Base plate of a hand-worked bench probe station, which two people lift by this plate's edges. Sizes in mm from the chuck's axis on the top face, x right, y rearward.

- Four soft feet below, 16 N/mm each: M5 at x ±85, y −60 and 95.
- Stage on top: M4 at x −50 and 25, y −30 and 20. Its M3 rack screws end level with its underside, at x 45, 70 and 95, y −35, and their tips need room.
- Two platen supports on top, 20 wide, at x ±169, y 90 to 152: M6 from below at y 102 and 136, 4 mm dowels at y 113 and 146.
- Stage and supports need one common plane.
- Three valves at x 159.5, y −102, −71, −40: body 16 square below, neck M12 and 13 long, nut 3.5.
- M5 hose barbs, thread 4 long, in both faces at x −40, −28, −16, y 144.
- Manifold below: M4 at x 123 and 157, y 147.
- Bounce below 8 Hz; everything else weighs 17.4 kg.
- 60 a year.

The feet decide the material. Together they give 64 N/mm, and bounce below 8 Hz needs over 25 kg on them. In S235 steel, 360 x 280 x 11 mm weighs about 8.6 kg, which makes 26 kg and √(64 000/26)/2π = 7.9 Hz. In aluminium it would weigh 3 kg, and the station would bounce at 8.9 Hz.

It is laser-cut from 12 mm plate and ground on both faces, so that stage and supports stand in one plane. The holes follow, then black paint, with the seats of stage and supports, the threads and the dowel holes masked: paint under the seats would spoil their plane. The width leaves 1 mm outside each support.

A valve's neck, less its nut, passes only 13 − 3.5 = 9.5 mm of plate. A recess 24 mm across therefore leaves 5 mm there, and clears the square body. The M6 heads sink 6.5 mm into the underside, because fingers grip near them, and the edges there are broken by 0.3 mm. The hose holes are threaded right through: two barbs use 8 of the 11 mm, so they don't meet.

The model, in CadQuery:

```python
"""Base. z runs up from the bench, with the top face at 46; the chuck's axis stands at x 0, y -40."""

import cadquery as cq


def both(size, middle=0):
    return middle - size / 2, middle + size / 2


PRESS = 0.02  # on a pressed shaft
PITCH = {2: 0.4, 2.5: 0.45, 3: 0.5, 4: 0.7, 5: 0.8, 6: 1, 10: 1.5}  # ISO 261
CLEAR = {2: 2.4, 2.5: 2.9, 3: 3.4, 4: 4.5, 5: 5.5, 6: 6.6, 10: 11}  # ISO 273
COUNTERBORE = {2: 4.2, 2.5: 5, 3: 6, 4: 8, 5: 10, 6: 11, 10: 18}
SUNK = {2: 2.2, 2.5: 2.7, 3: 3.2, 4: 4.3, 6: 6.5}  # a counterbore that just hides the head
AXIS_Y = -40  # chuck and microscope
BASE_W, BASE_FRONT, BASE_REAR, BASE_R = 360, -165, 115, 7
BASE_TOP, BASE_T = 46, 11
BASE_UNDER = BASE_TOP - BASE_T
BASE_THREAD_L = 7.5
BASE_BREAK = 0.3  # on the open edges of the underside, where hands lift the station
FEET = [(x, y) for y in (-100, 55) for x in both(170)]
SUPPORT_X = 169
SUPPORT_SCREWS_Y = (62, 96)
SUPPORT_DOWELS_Y = (73, 106)
SUPPORT_DOWEL = (4, 16)
SUPPORT_SCREWS = [(side * SUPPORT_X, y) for side in (-1, 1) for y in SUPPORT_SCREWS_Y]
SUPPORT_DOWELS = [(side * SUPPORT_X, y) for side in (-1, 1) for y in SUPPORT_DOWELS_Y]
VALVE_X, VALVE_FIRST_Y, VALVE_PITCH = 159.5, -142, 31
VALVES = [(VALVE_X, VALVE_FIRST_Y + VALVE_PITCH * k) for k in range(3)]
VALVE_SEAT = 5
VALVE_RECESS_D = 24
VALVE_NECK_D = 12.5
FEED_FIRST_X, FEED_Y, FEED_PITCH = -40, 104, 12  # behind the reach of the stage's moving parts
FEED_THROUGHS = [(FEED_FIRST_X + FEED_PITCH * k, FEED_Y) for k in range(len(VALVES))]
MANIFOLD_AT = (140, 102)
MANIFOLD_SCREWS = [(x, 5) for x in both(34)]
BED_SCREWS = [(x, y) for x in (-50, 25) for y in (-30, 20)]
X_RACK_SCREWS = [(x, -35) for x in (45, 70, 95)]


def drill(body, points, d, depth, top=False):
    """Flat-bottomed holes, up from the underside or down from the top."""
    start, length = (BASE_TOP, -depth) if top else (BASE_UNDER, depth)
    holes = cq.Workplane("XY", origin=(0, 0, start)).pushPoints(points).circle(d / 2).extrude(length)
    return body.cut(holes)


def tap(body, points, d, depth, top=False):
    """Blind threads, drilled two pitches deeper."""
    body = drill(body, points, d, depth, top)
    return drill(body, points, d - PITCH[d], depth + 2 * PITCH[d], top)


def pin_seat(body, points, d, depth):
    """Reamed under size, for pressed ISO 2338 dowels."""
    return drill(body, points, d - PRESS, depth)


def counterbore(body, points, d, depth):
    body = drill(body, points, CLEAR[d], depth)
    return drill(body, points, COUNTERBORE[d], SUNK[d])


base = (
    cq.Workplane("XY", origin=(0, (BASE_FRONT + BASE_REAR) / 2, BASE_UNDER))
    .rect(BASE_W, BASE_REAR - BASE_FRONT)
    .extrude(BASE_T)
    .edges("|Z")
    .fillet(BASE_R)
    .faces(">Z")
    .edges()
    .chamfer(0.5)
)
base = counterbore(base, SUPPORT_SCREWS, 6, BASE_T)
base = pin_seat(base, SUPPORT_DOWELS, SUPPORT_DOWEL[0], BASE_T)
base = drill(base, VALVES, VALVE_NECK_D, BASE_T)
base = drill(base, VALVES, VALVE_RECESS_D, BASE_T - VALVE_SEAT)
base = base.faces("<Z").edges().chamfer(BASE_BREAK)
base = tap(base, FEET, 5, BASE_THREAD_L)
base = tap(base, [(x, AXIS_Y + y) for x, y in BED_SCREWS], 4, BASE_THREAD_L, top=True)
base = drill(base, [(x, AXIS_Y + y) for x, y in X_RACK_SCREWS], 3.3, 1, top=True)  # room for the rack screws' tips
base = drill(base, FEED_THROUGHS, 5, BASE_T)  # M5 from both sides
base = tap(base, [(MANIFOLD_AT[0] + x, MANIFOLD_AT[1] + y) for x, y in MANIFOLD_SCREWS], 4, BASE_THREAD_L)

result = base
```
